Twenty-four of these fingers, set in a ring, carry 630 A from a round arm to a round fixed contact that slides in from the front, and 20 kA for 4 s in a fault. Datum: the arm's end face, on its axis.

Arm: 35 mm diameter for 19 mm behind the datum. Fixed contact: 35 mm, its end stopping 19 to 29 mm ahead. Two slotted discs hold the fingers apart. One lies at 0 to 2.5 mm, the other at 18 to 20.5 mm with a bore of 43; their slots are 3.2 wide, with floors at radius 21.5 and 24. The first is clamped to the arm's end; the second is loose, and only the fingers carry it. Four garter springs, 5 mm thick, run round the outside at radius 31, at −8, 0, 29 and 37 mm, each with a tension of 47 N. A radius of 32 mm is free from −14 to 46 mm. Annual need: 172,800.

The slots of 3.2 suggest 3 mm copper strip, and the quantity calls for a blanking tool. The whole profile comes from one stroke; tumbling then rounds the edges, and silver keeps the contact resistance low.

The finger is 57 long with a heel at each end. The rear heel lies on the arm. The front one stands at radius 16.75, so a contact of 35 lifts it by 0.75 and the springs take hold. Its flat runs from about 29 to 36.5 mm, so it still bears when the contact enters least. Each spring presses a finger with 2π × 47 / 24 = 12.3 N, so the four give 49 N, centred at 14.5 mm. Lifted in front, the finger tilts by 1° and bears on the rear end of each heel's flat, at −11 and 29 mm: 49 × 25.5 / 40 = 31 N on the fixed contact, and the other 18 N on the arm. Round grooves hold the springs, and two notches hook over the discs: the rear disc keeps the finger in place lengthwise, and the fingers carry the front one. At the notches 7 mm of height remains, 21 mm², or 504 for the ring: 1.25 A/mm².

The part in OpenSCAD (millimetres):

```openscad
// Tulip finger.

$fn = 96;

CONTACT_D = 35;
FINGER_T = 3;
FINGER_BACK_R = 31;
FINGER_TIP = 44;
SPIDER_T = 2.5;
GARTER_D = 5;
GARTER_AT = [-8, 0, 29, 37];  // from the arm's end
RING_Y = 18;
RING_FLOOR = 24;

function polar(centre, radius, angle) = centre + radius * [cos(angle), sin(angle)];

function heading(a, b) = atan2(b[1] - a[1], b[0] - a[0]);

// The points of one corner: an arc of radius r, or the corner itself.
function corner(before, p, after, r) =
    let (
        at = [p[0], p[1]],
        back = heading(p, before),
        on = heading(p, after),
        half = ((on - back + 540) % 360 - 180) / 2,
        steps = $fn / 4
    )
    r == 0 ? [at] :
    let (
        centre = polar(at, r / sin(abs(half)), back + half),
        sweep = sign(half) * (90 - abs(half))
    )
    [for (i = [0 : steps]) polar(centre, r, back + half + 180 + sweep * (1 - 2 * i / steps))];

// A polygon; a third number rounds that corner.
module outline(points) {
    n = len(points);
    polygon([
        for (i = [0 : n - 1])
            each corner(points[(i + n - 1) % n], points[i], points[(i + 1) % n],
                        len(points[i]) > 2 ? points[i][2] : 0)
    ]);
}

// (y, radius): one heel bears on the arm, the other on the fixed contact,
// which spreads it by 0.75 and lifts it off the front disc.
heel = CONTACT_D / 2;
seat = [
    [RING_Y - 0.15, heel + 4],
    [RING_Y - 0.15, RING_FLOOR],
    [RING_Y + SPIDER_T + 0.15, RING_FLOOR],
    [RING_Y + SPIDER_T + 0.15, heel + 4]
];
finger_corners = [
    [-13, heel, 2],
    [-4, heel, 2],
    [-2, heel + 1.5],
    [0, heel + 1.5],
    [0, heel + 4],
    [SPIDER_T + 0.1, heel + 4],
    [SPIDER_T + 0.1, heel + 2],
    [5.5, heel + 2],
    [8.5, heel + 4, 2],
    each seat,
    [23, heel + 4, 2],
    [27, heel - 0.75, 4],
    [38, heel - 0.75, 4],
    [FINGER_TIP, heel + 4, 2],
    [FINGER_TIP, FINGER_BACK_R, 3],
    [-13, FINGER_BACK_R, 1]
];

module finger() {
    rotate([90, 0, 90])
        linear_extrude(height = FINGER_T, center = true)
            difference() {
                outline(finger_corners);
                // garter spring grooves
                for (y = GARTER_AT)
                    translate([y, FINGER_BACK_R])
                        circle(d = GARTER_D);
            }
}

finger();
```
